This hook reaches down from a robot's gripper and under the edge of an empty 25 kg pallet, which it carries with three others. It turns about a Ø25 mm shaft, the datum. When it holds, the pallet's edge is 195 mm outward of the shaft and the underside of the deck board about 420 mm below it. The pallet can push sideways with up to 240 N. To stow, the hook swings inward by about 101° and lies level along the gripper. There it crosses a second shaft, 410 mm away at the same height, which has a Ø78 mm hub in the hook's own plane; that shaft's hook moves 4 mm beside it. A Ø78 mm hub is joined to the hook's outer face. 400 a year.

With a neighbour only 4 mm away the hook has to be flat, so it is laser-cut from 8 mm S235. That steel welds to the hub; zinc plating follows.

The stowed position gives it its bend. From the eye the arm drops first and then runs out, so that it passes beneath the other shaft's hub; even the barb stays over 35 mm from it.

The barb's land is about 35 mm long. It is cut 79° to the stowed level, so after a swing of 101° it lies flat under the deck board, and the board has no slope to slide down.

At the root the arm is 65 mm deep. 240 N on a 422 mm lever give 101 N m, and 101,000 / (8 × 65² / 6) = 18 MPa, so it hardly bends. The eye is Ø28 mm and clears the shaft; the hub does the centring. Two 9 mm holes lie along the arm.

The model, in FreeCAD:

```python
"""Outer hook."""

import math
import FreeCAD as App
import Part
from FreeCAD import Vector

CLEAR = {3: 3.4, 4: 4.5, 5: 5.5, 6: 6.6, 8: 9, 10: 11, 12: 13.5, 16: 17.5, 20: 22, 24: 26}
MIDDLE = [(0, 0)]


def outline(points):
    """A polygon; a third number rounds that corner."""
    corners = [Vector(x, y, 0) for x, y, r in points]
    arcs = []
    for i, (x, y, r) in enumerate(points):
        p = corners[i]
        back = (corners[i - 1] - p).normalize()
        ahead = (corners[(i + 1) % len(corners)] - p).normalize()
        half = back.getAngle(ahead) / 2
        inward = (back + ahead).normalize()
        run = r / math.tan(half)
        arcs.append((p + back * run, p + inward * (r / math.sin(half) - r), p + ahead * run))
    edges = []
    for i, (start, middle, end) in enumerate(arcs):
        edges.append(Part.LineSegment(arcs[i - 1][2], start).toShape())
        edges.append(Part.Arc(start, middle, end).toShape())
    return Part.Face(Part.Wire(edges))


HOOK_T = 8
HOOK_EYE = [(MIDDLE, 28)]
OUTER_HOOK = [(50, 46, 42), (-42, 46, 30), (-100, -44, 30), (-452, -113, 3), (-445, -77, 4), (-462, -56, 4),
              (-482, -58, 4), (-464, -160, 14), (-220, -150, 4), (-220, -122, 4), (-30, -102, 40), (50, -40, 40)]
holes = HOOK_EYE + [([(-432, -140), (-244, -134)], CLEAR[8])]

plate = outline(OUTER_HOOK).extrude(Vector(0, 0, HOOK_T))
bores = [Part.makeCylinder(d / 2, HOOK_T + 2, Vector(x, y, -1)) for points, d in holes for x, y in points]

result = plate.cut(bores)
Part.show(result)
```
